Six made-up leads, plugs already fitted, enter the junction box on a welding robot's elbow through one window in its 7 mm wall, and this seal must close round them against fume and dust. In the box's coordinates the window's corners are (88, -7), (104, -7), (104, 51) and (80, 51) mm, with 5 mm radii. The leads pass at (92, 39) with 16 mm diameter, at (96, 0), (96, 8), (96, 16) and (96, 24) with 6 mm, and at (88, 26) with 4 mm; they hardly move here, the plugs are larger than the holes, and 150 seals are used a year.

Since the plugs cannot pass the holes, every lead has to be laid in from the side. Each hole therefore gets a slit to the edge: the five larger leads open to the right, the 4 mm lead to the left. Once the seal is in the window, its own squeeze has to shut the slits. They are therefore plain knife cuts, which take out no rubber, and the whole 1.6 mm by which the seal is taller than the window presses their faces together. Slits 0.6 mm wide couldn't be relied on to shut: the five on the right would add up to 3.0 mm. That would leave 1.4 mm, or about 0.3 mm a slit, which only the rubber's sideways bulge could fill. The program draws each cut 0.02 mm wide, only to show where the knife goes.

For that squeeze the outline is 0.8 mm larger than the window all round. It needs no screws or glue. At 8 mm the rubber is slightly thicker than the wall, so it grips over the wall's full depth.

The holes equal the lead diameters. Between neighbouring 6 mm leads 2 mm of rubber remains, which is the thinnest place.

NBR sheet is soft enough to fold round the leads and stands the grease and oil near the drives. A flat part with straight edges is simply cut from sheet, with no mould to pay for.

The part in OpenSCAD (millimetres):

```openscad
// Entry seal.

$fn = 96;

HARNESS_D = 16;
LEAD_D = 6;
SENSOR_LEAD_D = 4;

ENTRY = [[88, -7], [104, -7], [104, 51], [80, 51]];
ENTRY_R = 5;
ENTRY_T = 8;
OVERSIZE = 0.8;
SLIT = 0.02;

// [x, z, diameter]
JUNCTION_PORTS = [
    [92, 39, HARNESS_D],
    for (z = [24, 16, 8, 0]) [96, z, LEAD_D],
    [88, 26, SENSOR_LEAD_D]
];

module outline() {
    offset(r = ENTRY_R + OVERSIZE)
        offset(delta = -ENTRY_R)
            polygon(ENTRY);
}

// each lead is laid in from the side; knife cuts that take out no rubber, drawn 0.02 wide to show their place
module slit(x, z, d) {
    x0 = d > SENSOR_LEAD_D ? x : 70;
    x1 = d > SENSOR_LEAD_D ? 110 : x;
    translate([x0, z - SLIT / 2])
        square([x1 - x0, SLIT]);
}

linear_extrude(ENTRY_T)
    difference() {
        outline();
        for (p = JUNCTION_PORTS) {
            translate([p[0], p[1]])
                circle(d = p[2]);
            slit(p[0], p[1], p[2]);
        }
    }
```
